The tread is what touches the floor on a mecanum wheel. Eight rollers sit round each wheel, their axes 23.2 mm from the axle and at 45 degrees to it. Together they should roll as a circle of 29.5 mm radius.

Each tread sits on a hard polypropylene core, 24 mm long, 8.8 mm in diameter at the middle and 8.4 mm near the ends. The core turns between hub walls 24.4 mm apart, which the tread must never rub. Neighbouring rollers must not touch each other.

It has to grip smooth school floors and tables without marking them, under 2.2 N normally and 25 N when someone leans on the car. It must stay on its core for good. Quantity: 160,000 a year.

Grip without marks calls for a soft thermoplastic elastomer, and moulding it straight onto the core saves 160,000 fitting operations. The core's barrel shape then locks it lengthwise.

The middle diameter follows from the circle: 2 x (29.5 - 23.2) = 12.6 mm. A plain cylinder at 45 degrees would stand proud at its ends, so the outside is an arc of radius 23.2 / sin²45 + 6.3 = 52.7 mm. That brings the ends down to 10.5 mm. Neighbouring treads pass with 1.2 mm between them.

At 21 mm long, the tread leaves 1.5 mm of bare core at each end, so only hard plastic can meet the hub. The price is that each roller covers about 33 of its 45 degrees. Between rollers the wheel dips by nearly 0.2 mm, which I accept. The wall is 1.9 mm in the middle and 1 mm at the ends.

The model, in build123d:

```python
"""Roller tread. The crown's radius makes the outline of the slanted barrels a circle."""

import math
from build123d import *

DRAFT = 1
WHEEL_R = 29.5
ROLLER_ANGLE = 45
ROLLER_D = 12.6
ROLLER_CIRCLE = WHEEL_R - ROLLER_D / 2
TREAD_L = 21
CORE_L = 24
CORE_END_D = 8.4
CORE_MID_D = 8.8  # the barrel locks the tread on
ROLLER_PIN_D = 2
RUN = 0.2


def lean(height, angle=DRAFT):
    return height * math.tan(math.radians(angle))


def turned(*points):
    """A solid of revolution about z from its (radius, z) outline; a third number rounds that corner."""
    with BuildPart() as part:
        with BuildSketch(Plane.XZ) as outline:
            Polygon(*[point[:2] for point in points], align=None)
            for r, z, radius in (point for point in points if len(point) == 3):
                fillet(outline.vertices().sort_by_distance((r, z))[0], radius)
        revolve(axis=Axis.Z)
    return part.part


def make_roller_core():
    end, bore = CORE_L / 2, (ROLLER_PIN_D + RUN) / 2
    half = [(CORE_END_D / 2, end - 0.5), (CORE_END_D / 2 - 0.5, end), (bore + 0.4, end), (bore + lean(end, 0.5), end - 0.3)]
    return turned((CORE_MID_D / 2, 0), *half, (bore, 0), *[(r, -z) for r, z in half[::-1]])


end = TREAD_L / 2
crown = ROLLER_CIRCLE / math.sin(math.radians(ROLLER_ANGLE)) ** 2 + ROLLER_D / 2
lip = ROLLER_D / 2 - crown + math.sqrt(crown ** 2 - end ** 2)
with BuildPart() as tread:
    with BuildSketch(Plane.XZ):
        with BuildLine():
            ThreePointArc((lip, -end), (ROLLER_D / 2, 0), (lip, end))
            Polyline((lip, end), (0, end), (0, -end), (lip, -end))
        make_face()
    revolve(axis=Axis.Z)
    add(make_roller_core(), mode=Mode.SUBTRACT)
    Cylinder(CORE_END_D / 4, CORE_L, mode=Mode.SUBTRACT)

result = tread.part
```
